At each end of a low transport vehicle's steel chassis, a plate ties the two long beams together and backs the outer skin. Take the vehicle's centreline and the floor as datum. The beams, 20 mm thick, end against the plate with their inner faces at ±424. Spring bridges 12 mm thick meet it from ±444 to ±535 at height 207, and push up with as much as 9.6 kN each before the overload buffers touch, shared with the beam and another plate. A 4 mm floor meets it at height 26 between the beams. A 6 mm strip, 1,600 long, lies on its top edge at 241. Corner posts begin at ±817, and nothing may hang below 20. The chassis should be light. Eighty plates are needed a year.

Everything that meets this plate is steel and joins it along edges, so a flat plate welded into the frame is enough. I laser-cut it from 10 mm S355, 1,600 mm long to match the strip on its top and to stay 17 clear of the corner posts. It stands from 20 to 241 high.

The load enters where the beams and bridges end, from 424 to 535 either side. I leave the plate whole from 340 to 560 there and open it elsewhere: a window of 310 x 120 and one of 190 x 120 on each half. They take about 9.4 kg out of 27.8. Their lower edges at 70 leave a 50 mm band where the floor meets it, and the upper edges at 190 leave 51 under the strip. Corners of 15 mm radius avoid sharp notches beside the welds.

CAD program (FreeCAD, mm):

```python
"""End plate."""

import FreeCAD as App
import Part
from FreeCAD import Vector

DECK_TOP = 250
CLEARANCE = 20
SHEET = 3
FRAME_TOP = DECK_TOP - SHEET
PLATE_T, STRIP_T = 10, 6
END_PLATE_W, WINDOW_R = 1600, 15
STRIP_Z = FRAME_TOP - STRIP_T
END_WINDOWS = [(30, 340, 70, 190), (560, 750, 70, 190)]


def area(x0, x1, y0, y1, radius=0):
    block = Part.makeBox(abs(x1 - x0), y1 - y0, PLATE_T, Vector(min(x0, x1), y0, 0))
    if radius:
        corners = [e for e in block.Edges if e.BoundBox.ZLength > PLATE_T / 2]
        block = block.makeFillet(radius, corners)
    return block


def cut_pair(shape, x0, x1, y0, y1, radius=0):
    return shape.cut([area(side * x0, side * x1, y0, y1, radius) for side in (1, -1)])


half = END_PLATE_W / 2
top = STRIP_Z
windows = END_WINDOWS

plate = area(-half, half, CLEARANCE, top)
for window in windows:
    plate = cut_pair(plate, *window, WINDOW_R)

result = plate
Part.show(result)
```
